This folding arm carries a toy quadcopter's motor and foot. Datum: fold axis, x toward the motor, z up.

- Body: blind hole 5.2 dia, z 0.7 to 3.8; plate above with 9.2 bore, z 12.2 to 14.2. Stop walls touch a 6 mm radius, at −18° on the −y side (open) and −22° on the +y side (folded).
- Retaining disc at z 14.3: 1.7 mm screws at radius 2.6, 61.8° and −118.2°; 1.8 mm key at radius 2, 151.8°. Three 0.85 mm wires leave at radius 2.7, −28.2°.
- Motor: axis (83, −5), 15.6 base at z 6.3, M2 screws 6 mm either side along y.
- Cover on y −5, z 11: 9 wide, x 19.3 to 71.8; hook 2.1 wide to x 17.7, z 7.9 to 8.9; lips 6.4 across; 1.7 mm screw at x 69, seat z 9.6.

Floor: z −5.7. Load: 20 N up on the foot. 100,000 yearly, outdoors.

The arm has to take 20 N at the foot and carry three wires. ABS, injection moulded, does both in one piece. The root is open below and the trough and pod are open above, so both hollows draw along z.

Where the hollows change over, at x 19, only two side walls carry the load. I thicken them to about 3.2 mm each over a height of 7 mm: 20 N × 71 mm / 52 mm³ = 27 MPa, against about 40 at yield. Further out they thin to 1.2 mm.

A hollow 5 mm pin, 2.8 mm long, turns in the body, and a 9 mm journal turns in the plate. The journal ends 0.1 mm above the plate, so the disc clamps on the arm and not on the plate. A 2.2 mm hole through it takes the wires. Two flats on the root meet the stop walls squarely.

The foot is a hollow stub under the pod's outer side, 10 mm wide at the floor. A slot in the arm's side wall lets a blade lift the cover.

The part in CadQuery (millimetres):

```python
"""Rear right arm."""

import math
import cadquery as cq

WALL = 1.2
DRAFT = 1
PLAY = 0.2  # between mouldings that move on each other
PILOT = 1.22
BOSS = 3.8
PILOT_DEPTH = 4.8
M2_CLEAR, M2_HEAD_ROOM = 2.3, 4.3
DECK_Z = 17.9
ARM_W, ARM_H, ARM_OFFSET = 9, 11, 5
ROOT_R, ROOT_Z, ROOT_OUTER_ANGLE, ROOT_INNER_ANGLE = 6, 4, 18, 22
ROOT_WALL, ROOT_ROOF, ROOT_RING = 3, 2, 1.8  # root, neck and bearings each bear about 30 N on the foot
NECK_WALL, NECK_FLOOR, NECK_LENGTH = 3.35, 1.6, 14  # the walls are thickest where roof and floor change over, and run out in the trough
NECK_START = 17.5  # from the pivot: the walls begin to thicken past the root's slant, so that the wire way is smooth
BEAM_LENGTH, GATE_FLAT = 64, 5.72  # the flat sinks the gate's scar
POD_R, POD_H, POD_DRAFT = 10, 9, 1.5
COLLAR_Z, JOURNAL_R, HINGE_PLATE_T = 12, 4.5, 2
JOURNAL_TOP = COLLAR_Z + PLAY + HINGE_PLATE_T + 0.1
JOURNAL_HOLES_R, WIRE_HOLE_R, WIRE_HOLE_D = 2.6, 2.7, 2.2
PIN_D, PIN_BORE, PIN_LENGTH, PIN_RIB_TURNS = 5, 2, 2.8, (60, 140, 220, 285)  # the ribs leave the wires' way free
DISC_KEY_R = 2
DISC_KEY_D = 2
CAM_SPAN = 117
COVER_SCREW_BACK, COVER_SEAT_Z = 14, 9.6
LENGTH, HEADING = 83, 30.3  # heading when open
AHEAD, RAMP = 5, 4.5  # start and length of the underside's ramp
GROUND = -(DECK_Z - PLAY - COLLAR_Z)
FOOT_TOP, FOOT_TIP = (4.6, 9.4, 11), (4.8, 8.8, 10)  # inner and outer radius and width, under the pod and at the floor; as long as it takes to stand level
LEG_SLOT, LEG_SLOT_Z = (3, 0.8), -1
MOTOR_Z = 6.3
MOTOR_SCREW_R = 6
MOTOR_SEAT_T = 1.6

STEP = LENGTH - BEAM_LENGTH
DISC_ANGLE = CAM_SPAN / 2 - HEADING  # where the wires' side of the retaining disc points, before the arm is mirrored


def slope(degrees):
    return math.tan(math.radians(degrees))


def polar(radius, degrees):
    return radius * math.cos(math.radians(degrees)), radius * math.sin(math.radians(degrees))


def inward(points, by):
    """An anticlockwise polygon with its sides moved in."""
    lines = []
    for (x0, y0), (x1, y1) in zip(points, points[1:] + points[:1]):
        length = math.hypot(x1 - x0, y1 - y0)
        a, b = (y0 - y1) / length, (x1 - x0) / length
        lines.append((a, b, a * x0 + b * y0 + by))
    return [
        ((c0 * b1 - c1 * b0) / (a0 * b1 - a1 * b0), (a0 * c1 - a1 * c0) / (a0 * b1 - a1 * b0))
        for (a0, b0, c0), (a1, b1, c1) in zip(lines[-1:] + lines, lines)
    ]


def leaning(points, at, z0, z1, lean=DRAFT):
    """A prism from z0 to z1 that has the given outline at the height `at`; a positive lean narrows it upward."""
    low, high = [[(x, y, z) for x, y in inward(points, (z - at) * slope(lean))] for z in (z0, z1)]
    facets = [(low[k - 1], low[k], high[k], high[k - 1]) for k in range(len(low))]
    faces = [cq.Face.makeFromWires(cq.Wire.makePolygon(corners, close=True)) for corners in (low, high, *facets)]
    return cq.Workplane(obj=cq.Solid.makeSolid(cq.Shell.makeShell(faces)))


def post(place, tip, root, d, draft=DRAFT):
    """A round boss or core pin along z, d across at its tip and wider toward its root."""
    height = abs(root - tip)
    return cq.Workplane(
        obj=cq.Solid.makeCone(d / 2, d / 2 + height * slope(draft), height, cq.Vector(*place, tip), cq.Vector(0, 0, root - tip))
    )


def pin(place, z0, z1, d):
    return cq.Workplane("XY", origin=(*place, z0)).circle(d / 2).extrude(z1 - z0)


def pilot(place, mouth, end):
    """A cored hole for a thread-forming screw, from a little outside its mouth."""
    return post(place, end, mouth + 0.5, PILOT, 0.55)


def rib(x0, x1, y0, y1, tip, root, draft=0.6):
    """A rib or pocket along z, of the given size at its tip and wider toward its root."""
    outline = [(x1, y0), (x1, y1), (x0, y1), (x0, y0)]
    return leaning(outline, tip, min(tip, root), max(tip, root), draft if tip > root else -draft)


def side_profile(*points):
    """A prism across the whole arm, drawn from the side."""
    return cq.Workplane("XZ").polyline(points).close().extrude(20, both=True)


def root_plan(z, end, inset):
    """Plan of an arm from the pivot to u = end."""
    radius, outer, inner = ROOT_R - inset, ARM_OFFSET + ARM_W / 2 - inset, ARM_OFFSET - ARM_W / 2 + inset
    a, b = polar(radius, 90 + ROOT_OUTER_ANGLE), polar(radius, ROOT_INNER_ANGLE - 90)
    return (
        cq.Workplane("XY", origin=(0, 0, z))
        .moveTo(*a)
        .threePointArc((-radius, 0), b)
        .lineTo(b[0] + (inner - b[1]) / slope(ROOT_INNER_ANGLE), inner)
        .lineTo(end, inner)
        .lineTo(end, outer)
        .lineTo(a[0] + (outer - a[1]) / slope(ROOT_OUTER_ANGLE), outer)
        .close()
    )


def root_channel():
    """The wire way in the root and the hollow round the pin, open below."""
    low, roof = ROOT_Z - 1, ARM_H - ROOT_ROOF
    channel = root_plan(low, STEP + 2, ROOT_WALL - (roof - low) * slope(0.6)).extrude(roof - low, taper=0.6)
    channel = channel.union(post((0, 0), roof, low, 2 * (ROOT_R - ROOT_RING), 0.6))
    for side in (1, -1):
        wall = ARM_OFFSET + side * (ARM_W / 2 - ROOT_WALL + 0.2)
        swell = ARM_OFFSET + side * (ARM_W / 2 - NECK_WALL)
        outline = [(NECK_START, wall), (STEP - 0.5, swell), (STEP + 2, swell), (STEP + 2, wall + side)]
        channel = channel.cut(leaning(outline[::side], roof, low, roof, -0.6))
    return channel.intersect(
        side_profile(
            (-10, roof + 1),
            (STEP - slope(5), roof + 1),
            (STEP + (roof - low + 1) * slope(5), low - 1),
            (-10, low - 1),
        )
    )


def leg_section(z, inner, outer, width):
    """Flat toward the body and round toward the outside."""
    flank = inner + (outer - inner) * 0.55
    return (
        cq.Workplane("XY", origin=(LENGTH, ARM_OFFSET, z))
        .moveTo(flank, -width / 2)
        .threePointArc((outer, 0), (flank, width / 2))
        .lineTo(inner, width * 0.42)
        .lineTo(inner, -width * 0.42)
        .close()
        .val()
    )


def leg(inset=0):
    """The rear foot."""
    sections = []
    for z in (GROUND + inset, WALL + 0.5 if inset else 0.6):
        inner, outer, width = [b + (a - b) * (z - GROUND) / -GROUND for a, b in zip(FOOT_TOP, FOOT_TIP)]
        sections.append(leg_section(z, inner + inset - (z - GROUND) * slope(DRAFT) + 0.2, outer - inset, width - 2 * inset))
    return cq.Workplane(obj=cq.Solid.makeLoft(sections, True))


def leg_slot():
    """The slot under the pod, in the outer face of the foot."""
    width, height = LEG_SLOT
    slot = rib(
        -LEG_SLOT_Z - height / 2, -LEG_SLOT_Z + height / 2,
        ARM_OFFSET - width / 2, ARM_OFFSET + width / 2,
        LENGTH + POD_R - 2.2, LENGTH + POD_R + 1, 3,
    )
    return slot.rotate((0, 0, 0), (0, 1, 0), 90)


def arm_room():
    """Trough and pod, open above."""
    half = ARM_W / 2 - WALL
    neck, thick, floor = ARM_W / 2 - NECK_WALL + 0.1, ARM_W / 2 - ROOT_WALL + 0.1, ROOT_Z + NECK_FLOOR
    widths = [
        (STEP - 1, neck),
        (STEP + 0.8, neck),
        (STEP + 4, thick),
        (STEP + NECK_LENGTH / 2, thick),
        (STEP + NECK_LENGTH, half),
        (LENGTH, half),
    ]
    plan = [(u, ARM_OFFSET - v) for u, v in widths] + [(u, ARM_OFFSET + v) for u, v in reversed(widths)]
    trough = leaning(plan, ARM_H, WALL, ARM_H + 1, -DRAFT).intersect(
        side_profile(
            (STEP, ARM_H + 1),
            (STEP, ARM_H - ROOT_ROOF),
            (STEP + (ARM_H - ROOT_ROOF - floor) * slope(5), floor),
            (STEP + AHEAD + 0.8, floor),
            (STEP + AHEAD + RAMP + 0.8, WALL),
            (LENGTH, WALL),
            (LENGTH, ARM_H + 1),
        )
    )
    return trough.union(
        post((LENGTH, ARM_OFFSET), WALL, ARM_H + 1, 2 * (POD_R - WALL - (POD_H - WALL) * slope(POD_DRAFT)), POD_DRAFT)
    )


def cover_slot():
    """The slot in the outer wall through which the cover is prised off."""
    u = STEP + 10
    return rib(u, u + 1, ARM_OFFSET + 2, ARM_OFFSET + ARM_W / 2 + 1, ARM_H - 3, ARM_H + 1, 3)


motor = (LENGTH, ARM_OFFSET)
screws = [(LENGTH, ARM_OFFSET + side * MOTOR_SCREW_R) for side in (1, -1)]
cover_screw = (LENGTH - COVER_SCREW_BACK, ARM_OFFSET)
tip = ROOT_Z - PLAY - PIN_LENGTH

room = arm_room()
for place in screws:
    room = room.cut(post(place, MOTOR_Z, 0, M2_HEAD_ROOM + 2))
room = room.cut(post(cover_screw, COVER_SEAT_Z, 0, BOSS - 0.2, 0.6)).union(leg(1))

channel = root_channel()
for turn in PIN_RIB_TURNS:
    channel = channel.cut(rib(0, ROOT_R, -0.6, 0.6, ROOT_Z + 0.1, ARM_H).rotate((0, 0, 0), (0, 0, 1), DISC_ANGLE + turn))

journal = pin((0, 0), ARM_H, JOURNAL_TOP, 2 * JOURNAL_R).faces(">Z").edges().chamfer(0.3)

arm = (
    root_plan(ARM_H, LENGTH, 0)
    .extrude(-ARM_H, taper=DRAFT)
    .cut(side_profile((-10, ROOT_Z), (STEP + AHEAD, ROOT_Z), (STEP + AHEAD + RAMP, 0), (-10, 0)))
    .cut(rib(-ROOT_R - 1, -GATE_FLAT, -3, 3, ARM_H, 0))
    .union(post(motor, 0, POD_H, 2 * (POD_R - POD_H * slope(POD_DRAFT)), POD_DRAFT))
    .cut(post(motor, POD_H, ARM_H + 1, 2 * (POD_R - 0.3), 40))
    .union(leg())
    .union(pin((0, 0), ARM_H - 0.5, COLLAR_Z, 2 * (ROOT_R - 0.3)))
    .union(journal)
    .cut(room)
    .cut(channel)
)

# lower pivot pin
arm = (
    arm.union(post((0, 0), ROOT_Z - PLAY, ARM_H - 0.5, PIN_D, 0.6))
    .union(pin((0, 0), tip + 0.3, ROOT_Z - PLAY, PIN_D))
    .union(post((0, 0), tip, tip + 0.3, PIN_D - 0.6, 45))
    .cut(post((0, 0), ARM_H - ROOT_ROOF, tip - 1, PIN_BORE - 0.2, 0.6))
)

# the wires' way, which scallops the pin's root, the two pilot holes and the seat of the disc's key
wire_hole = polar(WIRE_HOLE_R, DISC_ANGLE)
arm = arm.cut(post(wire_hole, ROOT_Z + 2.5, ARM_H - ROOT_ROOF, WIRE_HOLE_D - 5 * slope(3), 3))
arm = arm.cut(pin(wire_hole, ARM_H - ROOT_ROOF, JOURNAL_TOP + 1, WIRE_HOLE_D))
for side in (90, 270):
    arm = arm.cut(pilot(polar(JOURNAL_HOLES_R, DISC_ANGLE + side), JOURNAL_TOP, ARM_H - WALL - 0.1))
arm = arm.cut(pin(polar(-DISC_KEY_R, DISC_ANGLE), ARM_H, JOURNAL_TOP + 1, DISC_KEY_D))

for place in screws:
    arm = arm.cut(post(place, MOTOR_Z - MOTOR_SEAT_T, -1, M2_HEAD_ROOM)).cut(pin(place, 0, MOTOR_Z + 1, M2_CLEAR))
arm = arm.cut(pilot(cover_screw, COVER_SEAT_Z, COVER_SEAT_Z - PILOT_DEPTH - 1))
arm = arm.cut(cover_slot()).cut(leg_slot())

result = arm.mirror("XZ")
```
